To let users measure distance with an optical fork, each wheel shaft of a small robot car needs something that chops the light at least once for every 12 mm of travel; the wheel rolls 204 mm a turn, at up to 200 rpm. It pushes onto the shaft's free end and stays there: a 5.4 mm round with flats 3.6 mm apart, 7.9 mm long, tapering 0.6 degrees a side from a 7.2 mm shoulder. The light-chopping part must run centred 6.8 mm from that shoulder, in a deck opening 6.5 mm wide and 20 mm long, whose top face lies 11.25 mm below the axis. A circuit board's edge stands 15 mm from the axis, and the deck above is 16.7 mm away. Four go on each car, 80,000 a year.

204 mm at 12 mm a pulse needs 17 slots; 20 give one every 10.2 mm. They are 1.4 mm wide, between radii of 8.2 and 11.2 mm, which leaves at least 1.1 mm of web between them and a closed rim outside.

The disc is 26 mm across, at least 2 mm short of the circuit board. It dips 1.75 mm into the deck's opening, with 1.75 mm free on each side of its 3 mm thickness.

A 10 mm hub, 5.3 mm long, stops on the shaft's shoulder and so puts the disc in the middle of the opening without a gauge. The socket has the shaft's own taper and is 0.08 mm tight on the round and 0.01 mm on the flats. Round reliefs take the notch out of its corners, where a pressed socket would start to crack.

Black ABS blocks the light, and one moulding makes disc, hub and socket together.

CAD program (FreeCAD, mm):

```python
"""Encoder disc. z = 0 is its face away from the shaft's shoulder; the hub points to +z and meets the shoulder at z = 8.3."""

import math
import FreeCAD as App
import Part
from FreeCAD import Vector

GEARBOX_Y = 39.6  # middle plane of a gearbox
SIDES = (1, -1)
DRAFT, FINE_DRAFT = 1, 0.6  # the finer one for holes, seats and thin walls
SLOPE, FINE_SLOPE = (math.tan(math.radians(angle)) for angle in (DRAFT, FINE_DRAFT))
CROSS_Y = 22.3
DISC_D, DISC_T, DISC_SLOTS = 26, 3, 20
DISC_HUB_D = 10  # the hub stops on the shaft's shoulder
DISC_SLOT_RADII, DISC_SLOT_W = (8.2, 11.2), 1.4
SHAFT_D = 5.4
SHAFT_FLATS = 3.6
SHAFT_L = 36.8
FLAT_L = 7.9
SOCKET_GRIP = (0.08, 0.01)  # wheel and disc are this tight on the shaft's round and on its flats
SOCKET_RELIEF_AT, SOCKET_RELIEF_D = (2.2, 1.8), 1.6  # round reliefs take the notch out of the socket's corners
LEAD_IN = 0.3
SHOULDER_Z = SHAFT_L / 2 - FLAT_L
DISC_HUB_L = GEARBOX_Y - SHOULDER_Z - CROSS_Y - DISC_T / 2  # the disc runs in the middle of the deck's cross


def both_sides(*places):
    """Each place and its mirror image across the x axis."""
    return sorted({(x, side * y) for x, y in places for side in SIDES})


def four_corners(*places):
    return both_sides(*[(end * x, y) for x, y in places for end in SIDES])


def double_d(diameter, flats, z=0):
    """A circle with two flats, which face +y and -y."""
    r, y = diameter / 2, flats / 2
    x = math.sqrt(r**2 - y**2)
    a, b, c, d = Vector(x, -y, z), Vector(x, y, z), Vector(-x, y, z), Vector(-x, -y, z)
    return Part.Wire([
        Part.Arc(a, Vector(r, 0, z), b).toShape(),
        Part.LineSegment(b, c).toShape(),
        Part.Arc(c, Vector(-r, 0, z), d).toShape(),
        Part.LineSegment(d, a).toShape(),
    ])


def cored_hole(diameter, length):
    """A moulded hole of that diameter at its far end; it opens toward z = 0."""
    mouth = diameter + 2 * length * FINE_SLOPE
    return Part.makeCone(mouth / 2, diameter / 2, length)


def shaft_section(z, less=(0, 0)):
    """The TT standard shaft, 5.4 x 3.6, at z from its shoulder. Shaft and sockets have the same slight taper."""
    taper = 2 * z * FINE_SLOPE
    return double_d(SHAFT_D - taper - less[0], SHAFT_FLATS - taper - less[1], z)


def shaft_socket(depth):
    """The socket of wheel and disc, which opens toward z = 0: lead-in, grip and corner reliefs."""
    sections = [shaft_section(0, (-2 * LEAD_IN, -2 * LEAD_IN)), shaft_section(LEAD_IN, SOCKET_GRIP), shaft_section(depth, SOCKET_GRIP)]
    socket = Part.makeLoft(sections, True, True)
    reliefs = []
    for x, y in four_corners(SOCKET_RELIEF_AT):
        relief = cored_hole(SOCKET_RELIEF_D, DISC_HUB_L + DISC_T)
        # The cone's seam faces the axis, so that it stays out of the socket's wall
        relief.rotate(Vector(0, 0, 0), Vector(0, 0, 1), math.degrees(math.atan2(-y, -x)))
        relief.translate(Vector(x, y, 0))
        reliefs.append(relief)
    return socket.multiFuse(reliefs)


# Moulded, as the hub and its tapered socket can't be cut from flat sheet
disc = Part.makeCylinder(DISC_D / 2, DISC_T)
slot = Part.makeBox(DISC_SLOT_RADII[1] - DISC_SLOT_RADII[0], DISC_SLOT_W, DISC_T, Vector(DISC_SLOT_RADII[0], -DISC_SLOT_W / 2, 0))
disc = disc.cut([slot.rotated(Vector(0, 0, 0), Vector(0, 0, 1), i * 360 / DISC_SLOTS) for i in range(DISC_SLOTS)])

hub = Part.makeCone(DISC_HUB_D / 2 + DISC_HUB_L * SLOPE, DISC_HUB_D / 2, DISC_HUB_L, Vector(0, 0, DISC_T))
disc = disc.fuse(hub).removeSplitter()

socket = shaft_socket(DISC_HUB_L + DISC_T)
socket.rotate(Vector(0, 0, 0), Vector(1, 0, 0), 180)
socket.translate(Vector(0, 0, DISC_T + DISC_HUB_L))
disc = disc.cut(socket)

result = disc
Part.show(result)
```
